A humanoid robot's foot, between ankle and rubber sole; 20 a year. Heights are from its underside, distances from the ankle pitch axis.

- The foot rolls 20° each way about a fore-and-aft axis 30 up.
- Front support: an 8 mm pin on that axis, fixed in the foot. The foot's face there lies 32 ahead.
- Rear support: a lug, 10 thick and 44 wide, that stands 8 up, from 35 to 45 behind. It takes two M4 from below, 17 to each side, and two 5 mm dowels, 8.5 to each side.
- A 50 mm drum on the roll axis reaches from 45 to 97 behind.
- The ankle block between the supports is 42 wide, with its underside 17 up.
- The whole robot with its load, 673 N, may stand on one edge or on the toe. The ankle holds 22 N m in roll and 85 in pitch.
- The sole is bonded on, and screwed near toe and heel.

The ankle's torque sets the size. 22 N m holds 673 N up to 33 mm from the roll axis, and 85 N m up to 126 mm ahead. So the foot is 64 wide and reaches 118 forward; it ends 116 behind.

I mill it from a block of 7075, as one piece. The plate is 8 thick, and thins to 3 at the toe and 4 at the heel. An instep, 22 wide, rises to 38 and holds the front pin 14 deep.

Standing on the toe bends the plate between the supports: 673 N x 90 mm on a section modulus of 624 mm³, keel included, gives 97 MPa. The keel, 14 wide and 4 high, makes that stretch two thirds stiffer. It is narrow because the ankle block's lower edge dips beside it at 20° of roll.

A groove, 30 wide and 3.5 deep, clears the drum by 0.5. The lug's screw heads sink 4 into the underside, and the sole's screws sink into the top.

The part in FreeCAD (millimetres):

```python
"""Foot, with its toe along -y. The origin lies on the ankle pitch axis, 38 above the underside."""

import math
import FreeCAD as App
import Part
from FreeCAD import Vector

ANKLE_Z = 50                # ankle pitch axis above the floor
ANKLE_ROLL_Z = -8           # ankle roll axis from the ankle pitch axis
CLEARANCE = {2.5: 2.9, 2.9: 3.3, 3: 3.4, 4: 4.5, 5: 5.5, 6: 6.6}
COUNTERBORE = {2.5: 5, 2.9: 6.5, 3: 6.5, 4: 8, 5: 10, 6: 11}
LEAD_IN = 0.4               # chamfer on the mouths of seats
RELIEF = 0.5                # of a face that must not touch
BRIDGE_Y = (-31, -24)
HEEL_LUG_Y = (35, 45)
TRUNNION_BUSH, TRUNNION_SEAT = (8, 10, 7.5, 15, 0.95), 14  # the front pin's flanged bush: bore, outside, length, flange, its thickness; the pin lies so deep in the instep
TOE, HEEL, FOOT_W, SOLE_T, FOOT_T = -118, 116, 64, 12, 8
INSTEP_W, FOOT_TAPERS = 22, (-60, 96)  # the plate thins toward toe and heel from here
FOOT_KEEL = (14, 4)         # width and height of the rib from the instep to the heel lug
FOOT_SADDLE = (15, 3.5)     # half width and depth, under the roll drive
SOLE_SCREWS = [(19, -92), (24, 100)]
FOOT_TOP = SOLE_T + FOOT_T - ANKLE_Z
UP, DOWN = Vector(0, 0, 1), Vector(0, 0, -1)


def both(points):
    """The points, and their mirror images in x."""
    return [*points, *((-p[0], *p[1:]) for p in points[::-1])]


def rounded(corners, radii):
    """A polygon with rounded corners; a radius of 0 leaves a corner sharp."""
    runs = []
    for k, (at, r) in enumerate(zip(corners, radii)):
        if not r:
            runs.append((at,))
            continue
        a = (corners[k - 1] - at).normalize()
        b = (corners[(k + 1) % len(corners)] - at).normalize()
        half = a.getAngle(b) / 2
        back = r / math.tan(half)
        middle = at + (a + b).normalize() * (r / math.sin(half) - r)
        runs.append((at + a * back, middle, at + b * back))
    edges = []
    for run, following in zip(runs, runs[1:] + runs[:1]):
        if len(run) == 3:
            edges.append(Part.Arc(*run).toShape())
        if (run[-1] - following[0]).Length > 1e-5:
            edges.append(Part.LineSegment(run[-1], following[0]).toShape())
    return Part.Face(Part.Wire(edges))


def box(u0, u1, v0, v1, r=0.0):
    return [(u0, v0, r), (u1, v0, r), (u1, v1, r), (u0, v1, r)]


def pad(axis, points, a, b):
    """Extrudes a polygon of (u, v) or (u, v, corner radius) along an axis from a to b. It is drawn in (y, z) for "x" and (x, y) for "z"."""
    radii = [p[2] if len(p) > 2 else 0 for p in points]
    if axis == "x":
        return rounded([Vector(a, p[0], p[1]) for p in points], radii).extrude(Vector(b - a, 0, 0))
    return rounded([Vector(p[0], p[1], a) for p in points], radii).extrude(Vector(0, 0, b - a))


def seat(place, way, d, depth):
    """A bore with a lead-in, going the given way from the place."""
    return [Part.makeCylinder(d / 2, depth, place, way),
            Part.makeCone(d / 2 + LEAD_IN, d / 2, LEAD_IN, place, way)]


def drilled(place, way, d, depth):
    """A seat that ends in the drill's point."""
    return seat(place, way, d, depth) + [Part.makeCone(d / 2, 0, 0.18 * d, place + way * depth, way)]


def clearance(place, way, d, grip, sink):
    """A clearance hole, going the given way from under the screw's head, counterbored by sink."""
    return [Part.makeCylinder(CLEARANCE[d] / 2, grip, place, way),
            Part.makeCylinder(COUNTERBORE[d] / 2, sink, place, way * -1)]


HEEL_LUG_BOLTS = both([(17, sum(HEEL_LUG_Y) / 2)])
HEEL_DOWELS, HEEL_DOWEL = both([(8.5, sum(HEEL_LUG_Y) / 2)]), (5, 12)
SOLE_BOLTS = both(SOLE_SCREWS)
TOE_LUG_Y = BRIDGE_Y[0] - 1
FOOT_OUTLINE = [(-FOOT_W / 2, HEEL, 16), (-FOOT_W / 2, FOOT_TAPERS[0], 100), (-26, TOE, 20), (26, TOE, 20), (FOOT_W / 2, FOOT_TAPERS[0], 100), (FOOT_W / 2, HEEL, 16)]

bottom, lug_top, (half, deep), (keel, high) = FOOT_TOP - FOOT_T, ANKLE_ROLL_Z + 8, FOOT_SADDLE, FOOT_KEEL

plate = pad("x", [(TOE, bottom), (HEEL, bottom), (HEEL, bottom + 4), (FOOT_TAPERS[1], FOOT_TOP), (FOOT_TAPERS[0], FOOT_TOP), (TOE, bottom + 3)], -FOOT_W / 2, FOOT_W / 2)
instep = pad("x", [(TOE + 14, bottom + 1), (TOE_LUG_Y, bottom + 1), (TOE_LUG_Y, lug_top, 2), (TOE_LUG_Y - 17, lug_top, 5), (TOE_LUG_Y - 28, -20, 12)], -INSTEP_W / 2, INSTEP_W / 2)
rib = pad("z", both([(INSTEP_W / 2, TOE_LUG_Y - 1), (INSTEP_W / 2, TOE_LUG_Y), (keel / 2, TOE_LUG_Y, 3.2), (keel / 2, HEEL_LUG_Y[0] - RELIEF)]), FOOT_TOP, FOOT_TOP + high)
foot = plate.fuse(instep).fuse(rib).removeSplitter()
foot = foot.common(pad("z", FOOT_OUTLINE, bottom, lug_top))
foot = foot.cut(pad("z", box(-half, half, HEEL_LUG_Y[1] - 0.2, HEEL + 10, 3.2), FOOT_TOP - deep, FOOT_TOP))

holes = drilled(Vector(0, TOE_LUG_Y, ANKLE_ROLL_Z), Vector(0, -1, 0), TRUNNION_BUSH[0], TRUNNION_SEAT + 1)
for x, y in HEEL_LUG_BOLTS:
    holes += clearance(Vector(x, y, FOOT_TOP - 4), UP, 4, 4, 4)
for x, y in HEEL_DOWELS:
    holes += seat(Vector(x, y, bottom), UP, HEEL_DOWEL[0], FOOT_T)
for x, y in SOLE_BOLTS:
    holes += clearance(Vector(x, y, bottom + 3), DOWN, 2.9, 3, FOOT_T)
for hole in holes:
    foot = foot.cut(hole)

result = foot.removeSplitter()
Part.show(result)
```
